- Closes an actuator's motor and its circuit board against splashes (IP54).
- Datum: the motor's mounting face, on its axis; distances run outward.
- Motor: 42 mm across, 70 mm long, warm after two minutes' work. Wires of 1.5 mm run along it.
- Board: 40 mm across, on two posts 16 mm either side of the axis, from 73 to 74.6 mm. The posts are tapped M3. The board must be held down on them.
- Screws: M3 x 10 pan head, with sealing washers 6 mm across.
- Housing: a spigot of 50.6 mm, stepping down to 48.6 mm at 5.5 mm, where an O-ring of 1.5 mm cord sits. The collar behind is 54 mm across and ends at 3.5 mm.
- Nothing may reach beyond 95 mm.
- A rating label goes on the outside.
- 30,000 a year.

The cover surrounds a motor and live electronics, so it is moulded in a flame-retardant PC-ABS.

It is a cup 80 mm long, from 4 to 84 mm. Outside it starts at 54 mm, level with the collar, and tapers by 1° so that the deep core and cavity let go. The wall is 2.4 mm, and 1.5 mm at the mouth, where a 51 mm bore fits over the spigot. That bore leaves the O-ring 1.2 mm, a squeeze of 20%. Even near the motor's tail more than 2 mm stay free for the wires.

Two wells reach in from the far end to the board. Their 2 mm floors press it onto its posts, so the same two screws hold cover and board. The heads lie sunk in the wells.

The model, in CadQuery:

```python
"""Motor cover. Its origin is on the axis at the mouth, 4 mm out from the motor's mounting face, and z runs outward.

LEFT (the mounting face), SEAM (the collar's end) and SPIGOT_STEP are places on the actuator's own scale, where outward is negative.
"""

import math
import cadquery as cq

LEFT = -19.5
COLLAR_R = 27
SEAM = -23
SPIGOT_STEP = -25
MOTOR_LENGTH = 70
POST_R = 16
POST = 3
COVER_MOUTH, COVER_LENGTH, COVER_WALL, COVER_DRAFT, COVER_ROUND = LEFT - SEAM + 0.5, 80, 2.4, 1, 4
COVER_BORE_R = 25.5
BOARD = 1.6
MOTOR_BOARD_AT = MOTOR_LENGTH + POST


def half_section(*points):
    """(r, z) points of a turned shape, in the plane XZ."""
    return cq.Workplane("XZ").polyline(points).close()


POSTS = [(-POST_R, 0), (POST_R, 0)]


def cover_r(z):
    """Outside radius, z from the mouth."""
    return COLLAR_R - z * math.tan(math.radians(COVER_DRAFT))


def post_cones(r1, r2, z1, z2):
    """A cone over each post, from r1 at z1 to r2 at z2."""
    cone = cq.Solid.makeCone(r1, r2, z2 - z1)
    return cq.Workplane("XY", origin=(0, 0, z1)).pushPoints(POSTS).eachpoint(lambda loc: cone.moved(loc))


WELL_FLOOR = MOTOR_BOARD_AT + BOARD - COVER_MOUTH  # the wells clamp the motor board onto its posts

step, inside = SEAM - SPIGOT_STEP + 1.9, COVER_LENGTH - COVER_WALL
room = (
    half_section((0, 0), (COVER_BORE_R + 0.4, 0), (COVER_BORE_R, 0.7), (COVER_BORE_R - 0.03, step), (cover_r(step) - COVER_WALL, step),
                 (cover_r(inside) - COVER_WALL, inside), (0, inside))
    .revolve(360, (0, 0), (0, 1))
    .faces(">Z").edges().fillet(COVER_ROUND - COVER_WALL)
    .cut(post_cones(4.8, 5, WELL_FLOOR, inside))
)
cover = (
    half_section((0, 0), (COLLAR_R, 0), (cover_r(COVER_LENGTH), COVER_LENGTH), (0, COVER_LENGTH))
    .revolve(360, (0, 0), (0, 1))
    .faces(">Z").edges().fillet(COVER_ROUND)
    .cut(room)
    .cut(post_cones(3.1, 3.25, WELL_FLOOR + 2, COVER_LENGTH))  # screw wells in the far end
    .cut(cq.Workplane("XY", origin=(0, 0, WELL_FLOOR)).pushPoints(POSTS).circle(1.7).extrude(2))
)

result = cover
```
